A fold-down door turns on two of these parts, one at each side. Each joins a 4 mm door stay with a reamed 8 mm hole to a fixed 4 mm cheek with a plastic bush of 8.04 mm bore. Measured outward from the stay's inner face, the cheek ends at 10.5 mm, and a loose 8.1 mm shim lies between the two. The part goes in from the inner side, where 22 mm are free, and may reach 16 mm outward. It must be held so that a mechanic can take it out with the door in place. With the door open and a full tray on it, up to 600 N act across the part, and the middles of stay and cheek are 6.5 mm apart. Ethanol drips on it. 1,200 are needed each year.

The free 22 mm on the inner side set the form: a short headed pin, pushed outward and held by a clip. It is turned from 303 bar in one chucking, so shank and groove run true.

The shank is 7.92 mm, a free fit in the 8 mm stay and the 8.04 mm bush. Bending is 600 x 6.5 = 3,900 Nmm. On that diameter's 48.8 mm³ it makes 80 MPa, well below yield.

The head is 12 mm across and 2 mm thick and stops against the stay. A groove of 7 mm diameter and 1 mm width starts 12 mm from the head, for a standard 7 mm E-clip. It lies 1.5 mm beyond the cheek, outside the loaded length. The whole pin is 17 mm long, so it turns into line within the free space, and its end reaches 15 mm outward. A small chamfer leads it into the bush.

The model, in build123d:

```python
"""Pivot pin."""

from build123d import *

STAY_T = 4
STAY_X = 490.5
CHEEK_X = 497


def turned(profile, at=(0, 0)):
    """A round body from (radius, z) points."""
    with BuildSketch(Plane.XZ.shift_origin((at[0], 0, 0)), mode=Mode.PRIVATE) as s:
        Polygon(*profile, align=None)
    revolve(Plane.XZ.shift_origin((at[0], 0, 0)) * s.sketch_local.face(), Axis((*at, 0), (0, 0, 1)))


PIVOT_GRIP = CHEEK_X - STAY_X + STAY_T + 1.5
PIVOT_PIN = [(0, -2), (6, -2), (6, 0), (3.96, 0), (3.96, PIVOT_GRIP), (3.5, PIVOT_GRIP), (3.5, PIVOT_GRIP + 1), (3.96, PIVOT_GRIP + 1),
             (3.96, PIVOT_GRIP + 2.5), (3.5, PIVOT_GRIP + 3), (0, PIVOT_GRIP + 3)]
profile = PIVOT_PIN

with BuildPart() as p:
    turned(profile)

result = p.part
```
